Roll control for a 3.2 m survey drone: the port wing's hinged trailing edge.

Measured from the inner end, along the hinge axis:
- The bay in the wing runs from −3 to 510 mm; its face stands 1.5 mm ahead of the axis.
- The wing is about 22 mm thick at the axis inboard and 19 mm outboard. Its trailing edge lies 68 mm behind the axis inboard, 56 mm outboard.
- Four pin hinges at 49, 183, 324 and 460 mm; each leaf is 4 mm wide, 3.6 mm thick and reaches 18 mm aft.
- Two horns at 140 and 366 mm. Each has a 36 × 21 × 2 mm plate on top, centred 18 mm behind the axis, and a 2.5 × 16 mm blade going down through the surface. Each takes 36 N from its rod.
- Travel 22° up, 28° down.
- Outdoors; 400 a year.

Travel sets the nose. I keep a 3 mm flat, 1.5 mm behind the axis, and bevel both faces back at 25° from it. At 28° the bevelled corner still stays about 1.5 mm short of the wing's face.

The body is 507 mm long, which leaves 3 mm at each end. It continues the wing's section to a 3 mm trailing edge. I leave it solid, because it is thin and the horns need foam around them. Bead foam fused in a mould gives the finished surface in one step.

All hinge slots open upward, 4.1 mm wide, so the leaves can be laid in and glued. The horn pockets open on top too. They are 36.4 × 21.4 mm, with a 2.6 mm slot for the blade, and their floors slope 13° down to the rear, where the skin falls at about 17°. The floors lie 2.4 mm above the hinge axis at the plate's middle, where the skin is about 5.5 mm up at the inner horn and 4.2 mm at the outer. With floors 3 mm higher, the inner pocket would run out halfway back, and the outer one would cut no foam at all: its plate would stand about 0.5 mm (front) to 2 mm (rear) clear of the skin. At 2.4 mm the inner pocket is about 3.9 mm deep in front and 2.3 mm at the rear, the outer one 2.6 mm and 1 mm, so each plate is let in and bears on foam all over. Only the outer plate's rear edge stands proud, by about 1 mm. The rods' eyes sit about 25 mm below the axis. Two horns spread the servo load along the span and limit twist.

The part in FreeCAD (millimetres):

```python
"""Aileron left, drawn in its place on the aircraft: x to starboard, y forward, z up, origin on the floor under the centre of gravity.

The starboard aileron is built first and then mirrored. Stations along the hinge axis count from the aircraft's centreline; the inner end is at 898.
"""

import math
import FreeCAD as App
import Part
from FreeCAD import Vector

GLUE = 0.1  # bond line
WING_Z, INCIDENCE, CAMBER = 340, 2.9, 0.36  # leading edge; degrees; camber over thickness
WING_ROOT = 211
WING = [(WING_ROOT, 100, -230, 46), (590, 100, -230, 46), (1450, 100, -194, 39)]
HINGE_GAP = 1.5
BEVEL = 25
AILERON_LINE, AILERON_SWEEP, AILERON = (0, -166.5, 336), 1.1, (898, 1405)
AILERON_HINGES, AILERON_HORNS = (947, 1081, 1222, 1358), (1038, 1264)
HINGE = (4, 18, 3.6)  # width, length and thickness of a leaf
HORN_PLATE = (36, 21, 2)
HORN_T = 2.5
HORN_Y = -18
AILERON_LINK = (2.4, 13)  # horn seat's height and slope, low enough to let in the outer plate too


def slab(x, y, z):
    """The room between pairs of planes."""
    (x0, x1), (y0, y1), (z0, z1) = x, y, z
    return Part.makeBox(x1 - x0, y1 - y0, z1 - z0, Vector(x0, y0, z0))


def about(middle, width):
    return middle - width / 2, middle + width / 2


def foil(chord, thick, camber=0, tail=3, steps=8):
    """Points (aft, up) of a NACA four-digit section, from the upper trailing edge round the nose to the lower."""
    points = []
    for k in range(steps, -steps - 1, -1):
        t = k / steps
        u = t * t
        half = 5 * thick * (0.2969 * abs(t) - 0.126 * u - 0.3516 * u**2 + 0.2843 * u**3 - 0.1036 * u**4)
        half += tail / 2 * u
        middle = camber * (1 - ((u - 0.4) / (0.4 if u < 0.4 else 0.6)) ** 2)
        points.append((u * chord, middle + math.copysign(half, t)))
    return points


def closed(points):
    curve = Part.BSplineCurve()
    curve.interpolate(Points=points, Parameters=[float(i) for i in range(len(points))])
    return Part.Wire([curve.toShape(), Part.makeLine(points[-1], points[0])])


def chord_z(y):
    return WING_Z - (WING[0][1] - y) * math.tan(math.radians(INCIDENCE))


def wing_section(x, front, back, thick):
    points = foil(front - back, thick, CAMBER * thick)
    return closed([Vector(x, front - u, chord_z(front - u) + h) for u, h in points])


def wing_panel():
    return Part.makeLoft([wing_section(*row) for row in WING], True, True)


def aileron_line():
    return App.Placement(Vector(*AILERON_LINE), App.Rotation(Vector(0, 0, 1), AILERON_SWEEP))


def surface_blank(span):
    """What a control surface keeps of its wing, in its hinge frame: a nose bevelled on both faces."""
    start, end = span
    back = -HINGE_GAP - 30 * math.tan(math.radians(BEVEL))
    half = [(-HINGE_GAP, 1.5), (back, 31.5), (-120, 31.5)]
    corners = half + [(y, -z) for y, z in half[::-1]]
    outline = Part.makePolygon([Vector(start, y, z) for y, z in corners + corners[:1]])
    return Part.Face(outline).extrude(Vector(end - start, 0, 0))


def hinge_slots(stations):
    """Slots for the hinges, open to one face."""
    width, length, thick = HINGE
    return [slab(about(x, width + GLUE), about(0, 2 * length + 1), (-(thick + GLUE) / 2, 30)) for x in stations]


def horn_seat(link):
    return App.Placement(Vector(0, HORN_Y, link[0]), App.Rotation(Vector(1, 0, 0), link[1]))


def horn_pocket(link):
    width, length, _ = HORN_PLATE
    seat = horn_seat(link).toMatrix()
    return [slab(about(0, width + 0.4), about(0, length + 0.4), (0, 10)).transformed(seat),
            slab(about(0, HORN_T + GLUE), (-8.2, 8.2), (-30, 1)).transformed(seat)]


def make_aileron_right():
    line = aileron_line().toMatrix()
    aileron = wing_panel().common(surface_blank(AILERON).transformed(line))
    aileron = aileron.cut([s.transformed(line) for s in hinge_slots(AILERON_HINGES)])
    pockets = [s.translated(Vector(x, 0, 0)) for x in AILERON_HORNS for s in horn_pocket(AILERON_LINK)]
    return aileron.cut([s.transformed(line) for s in pockets])


piece = make_aileron_right()

result = piece.mirror(Vector(0, 0, 0), Vector(1, 0, 0))
Part.show(result)
```
